This is the lower of two plates that grip a router's 52 mm spindle motor and slide with it on two vertical 12 mm rods. From the spindle's axis, the rods are 43 mm back and 28 mm to each side. Each runs through a ball bush 21 mm across and 30 long, whose top must stand 16.5 mm above this plate to meet the bush of the upper one. Two spacers with M5 screws tie the plates at 47 mm back, ±9 mm. The cutter's 30 N becomes about 100 N sideways here. Nothing may reach further back than 62 mm or stand below the underside, and the motor must come out with one hex key from the front. The firm builds 300 machines a year, with one in each.

One plate has to hold the motor and both bushes parallel, so I bore all three seats in one set-up in 15 mm PVC and cut the slit last, so that nothing springs before then.

The bush seats are 20.9 mm, a light press, and 13.5 mm deep. That leaves a 1.5 mm lip below and the required 16.5 mm standing out. About 15 mm of plastic remains between each bush and the 52 mm bore, enough for 100 N.

A 2 mm slit runs from the bore out to the right edge. One M5 screw crosses it 36 mm from the axis, entering from the front through a clearance hole and gripping a thread behind the slit. The front is set back there, so the screw is short. The tie screws' heads are sunk in the underside. The plate is 92 mm wide and ends 59 mm back, and its front left corner is bevelled.

The part in build123d (millimetres):

```python
"""Lower clamp."""

from build123d import *

FRONT = (0, -1, 0)
UP = (0, 0, 1)
DOWN = (0, 0, -1)
BELOW = (Align.CENTER, Align.CENTER, Align.MAX)
SIDES = (-1, 1)
PLATE = 15  # rigid PVC sheet of the frame
CORNER_R = 6
INSIDE_R = 3.5  # left by the 6 mm router bit
LEAD_IN = 0.5
PITCH = {3: 0.5, 4: 0.7, 5: 0.8, 6: 1, 8: 1.25, 10: 1.5}
CORE = {3: 2.5, 4: 3.3, 5: 4.2, 6: 5, 8: 6.8, 10: 8.5}
CLEAR = {3: 3.4, 4: 4.5, 5: 5.5, 6: 6.6, 8: 9, 10: 10.2}
SINK_D, SINK_DEPTH = {3: 6.5, 4: 8, 5: 9.5}, {3: 3, 4: 4.5, 5: 5.5}
TAP_DEPTH = {3: 10, 4: 13, 5: 15}
PRESS = 0.1  # of bushes and bearings in PVC, which it strains by 0.5 % at most; each also has a shoulder or a plate behind it
BUSH_D = 21
BUSH_LIP, BUSH_LIP_D = 1.5, 14  # closes each bush's seat
FOOT_R = 4
Z_ROD_OFFSET = -71
SPINDLE_OFFSET = -114
Z_ROD_PITCH = 56
CLAMP_W, CLAMP_FRONT, CLAMP_REAR, CLAMP_BEVEL = 92, -36, 59, 24
LUG_ROOT, LUG_FRONT, PINCH_X, SLIT_W = 26, -22, 36, 2
CLAMP_TIES = [(s * 9, 47) for s in SIDES]
SPINDLE_D = 52


def place(x, y, z, way=UP, side=None):
    """A location whose z points along way and whose x points along side."""
    return Plane(origin=(x, y, z), x_dir=side, z_dir=way).location


def on(z, spots):
    return [(x, y, z) for x, y in spots]


def outline(*corners):
    """A polygon from corners (x, y) or (x, y, radius)."""
    area = sum(a[0] * b[1] - b[0] * a[1] for a, b in zip(corners, corners[1:] + corners[:1]))
    with BuildSketch() as shape:
        Polygon(*[c[:2] for c in corners[::1 if area > 0 else -1]], align=None)
        for x, y, r in (c for c in corners if len(c) == 3):
            fillet(shape.vertices().sort_by_distance((x, y, 0))[0], r)
    return shape.sketch


def drill(points, d, depth, way=UP):
    with Locations(*[place(*p, way) for p in points]):
        Cylinder(d / 2, depth, align=BELOW, mode=Mode.SUBTRACT)


def tap_blind(points, m, way=UP, depth=None):
    depth = depth or TAP_DEPTH[m]
    drill(points, m, depth, way)
    drill(points, CORE[m], depth + 3 * PITCH[m], way)


def counterbore(points, m, depth=PLATE, way=UP):
    drill(points, CLEAR[m], depth, way)
    drill(points, SINK_D[m], SINK_DEPTH[m], way)


def seat(points, d, depth, way=UP):
    """A bore that fits, with its lead-in."""
    with Locations(*[place(*p, way) for p in points]):
        Cylinder(d / 2, depth, align=BELOW, mode=Mode.SUBTRACT)
        Cone(d / 2 - LEAD_IN, d / 2 + LEAD_IN, 2 * LEAD_IN, align=BELOW, mode=Mode.SUBTRACT)


def bush_seats(spots, face, way):
    seat(on(face, spots), BUSH_D - PRESS, PLATE - BUSH_LIP, way)
    drill(on(face, spots), BUSH_LIP_D, PLATE, way)


Z_RODS = [(s * Z_ROD_PITCH / 2, Z_ROD_OFFSET) for s in SIDES]


def clamp_blank(tongue, slit, inner_face, inward, outward):
    """The clamps face each other, tied by two spacers, and their bushes meet end to end."""
    half = CLAMP_W / 2
    extrude(outline((CLAMP_BEVEL - half, CLAMP_FRONT, CORNER_R), (LUG_ROOT, CLAMP_FRONT, 3), (LUG_ROOT, LUG_FRONT, INSIDE_R), (half, LUG_FRONT, 2),
                    (half, CLAMP_REAR, FOOT_R), *tongue, (-half, CLAMP_REAR, FOOT_R), (-half, CLAMP_FRONT + CLAMP_BEVEL, CORNER_R)), PLATE)
    seat([(0, 0, PLATE)], SPINDLE_D, PLATE)
    bush_seats([(x, y - SPINDLE_OFFSET) for x, y in Z_RODS], inner_face, inward)
    counterbore(on(PLATE - inner_face, CLAMP_TIES), 5, PLATE, outward)
    tap_blind([(PINCH_X, LUG_FRONT, PLATE / 2)], 5, FRONT, TAP_DEPTH[5] - LUG_FRONT + SLIT_W / 2)
    drill([(PINCH_X, LUG_FRONT, PLATE / 2)], CLEAR[5], -LUG_FRONT, FRONT)
    if slit:
        Box(half, SLIT_W, PLATE, align=(Align.MIN, Align.CENTER, Align.MIN), mode=Mode.SUBTRACT)


slit = True

with BuildPart() as clamp:
    clamp_blank([], slit, PLATE, UP, DOWN)

result = clamp.part
```
